The seat harness of a child's walking frame is clamped by a bar in front of a plastic back shell, while the plate that carries it stands behind. This part bridges the gap at each screw. Distances run forward from the plate's front face.

- Plate: at 0, with a 5.5 mm hole for an M5 screw from behind.
- Shell: 15 to 19 mm, hole 8.5 mm.
- Fabric band: 19 to 22 mm, hole 8.5 mm.
- Clamping bar: rear face at 22 mm, tapped M5.
- The screw must tighten without crushing shell or fabric, and the shell must be held off the plate.
- Load: half of the bar's 160 N, downward.
- Needed: 200 a year.

If the screw clamped through plastic and cloth, it would loosen as they creep. So the part is a metal sleeve 22 mm long, the full distance from plate to bar, and the screw draws metal on metal.

It is stepped. The rear 15 mm is 14 mm in diameter, and its shoulder holds the shell off the plate with a ring 2.75 mm wide round the 8.5 mm hole. The front 7 mm is an 8 mm spigot that passes shell and band with 0.5 mm of play.

A 5.5 mm bore clears the M5 screw and leaves 1.25 mm of wall in the spigot. All of it is round, so it is turned from 6061 bar. Small chamfers at the outer ends take off the burr.

The model, in CadQuery:

```python
"""Harness spacer."""

import cadquery as cq

CLEAR = {3: 3.4, 4: 4.5, 5: 5.5, 6: 6.6}
SHELL_T = 4
SHELL_Y = 101
PACK_Y = 113
PANEL_T = 5
PLATE_Y = PACK_Y + PANEL_T
HARNESS_T = 3
SPACER_D = 14
SPIGOT_D = 8
HARNESS_Y = SHELL_Y - SHELL_T / 2 - HARNESS_T

SPACER_L, SPIGOT_END = PLATE_Y - SHELL_Y - SHELL_T / 2, PLATE_Y - HARNESS_Y

result = (
    cq.Workplane("XY")
    .circle(SPACER_D / 2)
    .extrude(SPACER_L)
    .faces("<Z")
    .edges()
    .chamfer(0.3)
    .faces(">Z")
    .workplane()
    .circle(SPIGOT_D / 2)
    .extrude(SPIGOT_END - SPACER_L)
    .faces(">Z")
    .edges()
    .chamfer(0.2)
    .faces(">Z")
    .workplane()
    .hole(CLEAR[5])
)
```
